- Sits in the folding arm joint of a spraying drone. When the arm is latched, this piece is squeezed and keeps the joint free of play.
- Seat: a flat face on the frame, 14 mm wide over its rounded edges and 64 mm high. The buffer is glued to it.
- Opposite: a flat land on the arm, 14 mm wide and 40 mm high, parallel to the seat.
- Latched, the two faces stand 10 mm apart, give or take 0.4 mm from the castings.
- Wanted: about 900 N of push, and never outside 700 to 1,100 N.
- The push acts 62 mm from the hinge pin; lift and motor together try to swing the arm open with up to 29 N m.
- Outdoors, 0 to 40 °C, farm chemicals.
- 4,800 a year.

A scatter of ±0.4 mm may change the push by only 200 N, so the spring rate has to stay under 500 N/mm. That rules out a metal stop and points to a thick rubber block.

A block 12 mm thick with nothing under it would be squeezed by 2 mm, or 17 %, in the 10 mm gap. The face is 12 x 38 mm, 2 mm less than the land each way. At 900 N the pressure is 2 MPa, which EPDM of 80 Shore A gives at that squeeze. The rate would then be 450 N/mm, and the gap's scatter would move the push between 720 and 1,080 N. But the rubber scatters too: ±5 Shore changes its stiffness by -25 to +40 %, and the sheet's thickness varies by about ±0.5 mm. With all three at their worst the push would run from 370 to 1,830 N, far outside the 700 to 1,100 N.

So I make the block 10 mm thick and stand it on stainless shims of the same outline, 0.4 to 3.3 mm in all, glued under it. A press finds the height at which each block gives 1,000 N; shims in 0.1 mm steps fill the rest of each joint's measured gap, to within 0.1 mm. With so little scatter the rate may pass 500 N/mm: it is 540 N/mm in a middling block, which 1,000 N squeezes by 1.9 mm, and up to 800 N/mm in the hardest, thinnest one, so new blocks push with 920 to 1,080 N. Under lasting squeeze rubber loses some 10 to 20 % of its push, which leaves 730 N at the least; a trial with latched joints at 40 °C must still confirm that loss. The 29 N m comes to 470 N here, less than the least push, so the faces never part.

A plain block needs no mould: a water jet cuts it from sheet. A steel-rule die would leave hollow sides on so thick and hard a block. The corners have a 2 mm radius. EPDM stands weather and ozone.

CAD program (build123d, mm):

```python
"""Latch buffer."""

from build123d import *

BUFFER_W = 12
BUFFER_H = 38
BUFFER_T = 10  # stands on stainless shims, 0.4 to 3.3 mm in all, picked for each joint


def xy(z=0):
    return Plane.XY.offset(z)


def outline(corners, r=0):
    """A polygon; a third number at a corner is its radius."""
    flat = [tuple(c[:2]) for c in corners]
    if sum(a[0] * b[1] - a[1] * b[0] for a, b in zip(flat, flat[1:] + flat[:1])) < 0:
        flat.reverse()
    with BuildSketch() as s:
        Polygon(*flat, align=None)
        for c in corners:
            if radius := c[2] if len(c) > 2 else r:
                fillet(s.vertices().sort_by_distance((c[0], c[1], 0))[0], radius)
    return s.sketch


def span(x0, y0, x1, y1, r=0):
    return outline([(x0, y0), (x1, y0), (x1, y1), (x0, y1)], r)


def oblong(w, h, r=0):
    return span(-w / 2, -h / 2, w / 2, h / 2, r)


def along_z(sketch, z0, z1, mode=Mode.ADD, taper=0):
    return pulled(xy(z0), sketch, z1 - z0, mode, taper)


def pulled(plane, sketch, amount, mode=Mode.ADD, taper=0):
    """Extrudes a sketch from a plane; with taper it narrows on its way."""
    faces = [f if amount > 0 else -f for f in (plane * sketch).faces()]
    return extrude(faces, abs(amount), taper=taper, mode=mode)


with BuildPart() as p:
    along_z(oblong(BUFFER_W, BUFFER_H, 2), 0, BUFFER_T)

result = p.part
```
